Two of these blocks, facing each other on a steel foot plate, form a V that holds a tractor axle's housing. Need: 240 a year.

Datum is the foot's top face and the V's centre line. The housing has a flat keel 46 mm wide, 3 mm above the foot, and from its edges the flanks rise at 45°. A rubber pad, 50 x 50 and 8 thick, lies between flank and block. The foot reaches 85 mm to each side. Along the axle, its screws have 13 mm heads centred 38 mm from the block's middle.

Each V carries up to 8.2 kN. It must also catch an axle that the crane lowers 30 mm off centre.

The block is a wedge, and a flat bar 50 wide and 40 thick gives it with one square cut and one at 45°. S355 welds to the foot.

The slope must lie one pad's thickness under the flank. That puts its lower edge 23 + 8 x 1.414 - 3 = 31.3 mm from the centre line. The back stands at 79, which leaves 6 mm of foot for a weld.

At 40 high the slope is 57 mm long and holds the whole pad. The pad's top edge then lies 61 mm out, so a keel edge at 23 is caught from 38 mm aside.

Each flank presses with 8.2 / (2 x cos 45°) = 5.8 kN, or 2.3 MPa on the rubber. The 50 mm width matches the pad and leaves 6.5 mm to the screw heads.

The part in CadQuery (millimetres):

```python
"""Cradle horn. x runs across the axle from its middle. The slope lies one pad's thickness under the housing's flank of 45 degrees."""

import math
import cadquery as cq

RAIL_T = 10
SADDLE_FLOOR = 25  # the housing's keel, above the underside of the rails that the foot lies on
SADDLE_FLAT = 46
CRADLE_W = 170
CRADLE_T = 12
CRADLE_LAND = 6  # for the horns' welds
HORN_L = 50
HORN_H = 40
HORN_PAD = (50, 8)  # up the slope, thick
HORN_TOE = SADDLE_FLAT / 2 + HORN_PAD[1] * math.sqrt(2) + RAIL_T + CRADLE_T - SADDLE_FLOOR
HORN_HEEL = CRADLE_W / 2 - CRADLE_LAND

horn = (
    cq.Workplane("XZ")
    .polyline([(HORN_TOE, 0), (HORN_HEEL, 0), (HORN_HEEL, HORN_H), (HORN_TOE + HORN_H, HORN_H)])
    .close()
    .extrude(HORN_L / 2, both=True)
)

result = horn
```
